- Joins a spindle motor's rotor to the shaft, and lets the whole rotor come off undamaged when the front bearings are changed.
- Runs at 11,900 rpm with 9.6 N m. The rotor is balanced on this part before it meets the shaft, in two planes; one plane is a separate ring at the rear.
- Heights are taken from the spindle's nose face.
- Shaft: shoulder at 98; 46 mm across from 98 to 118, then 45 up to 274. The rotor goes on from the rear.
- Rotor core: bore 49.96, from 140 to 250. Its cage has end rings of 54 bore, 10 high, on both faces.
- Rear balance ring: bore 49.96, from 262 to 274.
- Room: the spindle enters its housing through a 74 bore, and the winding heads leave 72 across from 116 upward.
- Yearly need: 300.

A rotor that must hold without play and still come off calls for a shrink fit released by oil. The sleeve grips the shaft on two lands, 45.96 and 44.96 across, each 0.04 under the shaft. Between them the bore clears the shaft. Oil pumped in there widens the sleeve and pushes on the difference between the lands, 72 mm2, so every 100 bar adds about 715 N toward the rear. The torque is only 9.6 / 0.023 = 417 N at the larger land.

Near the front a 68 flange, 12 thick, gives depth for two M5 oil ports and eight M4 threads for balancing screws. It passes the 74 bore and clears the winding by 2 mm a side.

The core sits against a shoulder of 53, which stays inside the cage's 54 ring. From there a 50 seat runs to the rear for core and balance ring, over a wall of 2.3 mm at its thinnest.

The shrink fits and the oil strain that thin wall, so the sleeve is turned from tempered 42CrMo4. The seat is ground first. Once shrunk on, the balance ring presses on it with about 13 N/mm2 and closes the rear land by about 0.03, which would raise the overlap there from 0.04 to 0.07. So both lands are ground to size last, in one holding, with core and ring in place, and the core's rim is trued from them.

The part in FreeCAD (millimetres):

```python
"""Rotor sleeve."""

import math

import FreeCAD as App
import Part
from FreeCAD import Vector

EDGE = 0.5  # break on turned edges
COARSE = {2: 0.4, 3: 0.5, 4: 0.7, 5: 0.8, 6: 1, 8: 1.25, 10: 1.5}


def polar(r, angle, z=0):
    return Vector(r * math.cos(math.radians(angle)), r * math.sin(math.radians(angle)), z)


CORE_Z = 140
ROTOR_SHRINK = 0.04
END_RING_BORE = 54
ROTOR_BORE, ROTOR_LANDS, LAND_H, ROTOR_TOP = 50, (46, 45), 20, 274  # stepped fit: oil pumped between the lands pushes the rotor off for a bearing change
BALANCE_D, BALANCE_Z, BALANCE_H = 68, (115, ROTOR_TOP - 12), 12  # the rotor's two balancing planes
FRONT_THREAD_TOP = 98

ring_r = (END_RING_BORE - 1) / 2
rotor_r = ROTOR_BORE / 2
balance_r = BALANCE_D / 2
balance_low = BALANCE_Z[0]
balance_top = balance_low + BALANCE_H
lower_land_r = (ROTOR_LANDS[0] - ROTOR_SHRINK) / 2
upper_land_r = (ROTOR_LANDS[1] - ROTOR_SHRINK) / 2
relief_r = (ROTOR_LANDS[1] + 0.4) / 2

# half section as (radius, z): up the outside, down the inside
outside = [
    (ring_r - EDGE, FRONT_THREAD_TOP),
    (ring_r, FRONT_THREAD_TOP + EDGE),
    (ring_r, balance_low),
    (balance_r - EDGE, balance_low),
    (balance_r, balance_low + EDGE),
    (balance_r, balance_top - EDGE),
    (balance_r - EDGE, balance_top),
    (ring_r, balance_top),
    (ring_r, CORE_Z - EDGE),
    (ring_r - EDGE, CORE_Z),
    (rotor_r, CORE_Z),
    (rotor_r, ROTOR_TOP - EDGE),
    (rotor_r - EDGE, ROTOR_TOP),
]
inside = [
    (upper_land_r + EDGE, ROTOR_TOP),
    (upper_land_r, ROTOR_TOP - EDGE),
    (upper_land_r, ROTOR_TOP - LAND_H),
    (relief_r, ROTOR_TOP - LAND_H - 1),
    (relief_r, balance_top + 1),
    (lower_land_r, balance_top),
    (lower_land_r, FRONT_THREAD_TOP + EDGE),
    (lower_land_r + EDGE, FRONT_THREAD_TOP),
]
points = [Vector(r, 0, z) for r, z in outside + inside]
profile = Part.Face(Part.makePolygon(points + points[:1]))
body = profile.revolve(Vector(0, 0, 0), Vector(0, 0, 1), 360)

hole_z = balance_low + BALANCE_H / 2

# balancing screws; a blind thread has three pitches of core hole under it
d, depth = 4, 4.5
pitch = COARSE[d]
for a in range(0, 360, 45):
    at, way = polar(balance_r, a, hole_z), polar(-1, a)
    body = body.cut(Part.makeCylinder(d / 2, depth, at, way))
    body = body.cut(Part.makeCylinder((d - pitch) / 2, depth + 3 * pitch, at, way))

# oil ports
for a in (22.5, 202.5):
    body = body.cut(Part.makeCylinder(5 / 2, 12, polar(balance_r, a, hole_z), polar(-1, a)))

result = body
Part.show(result)
```
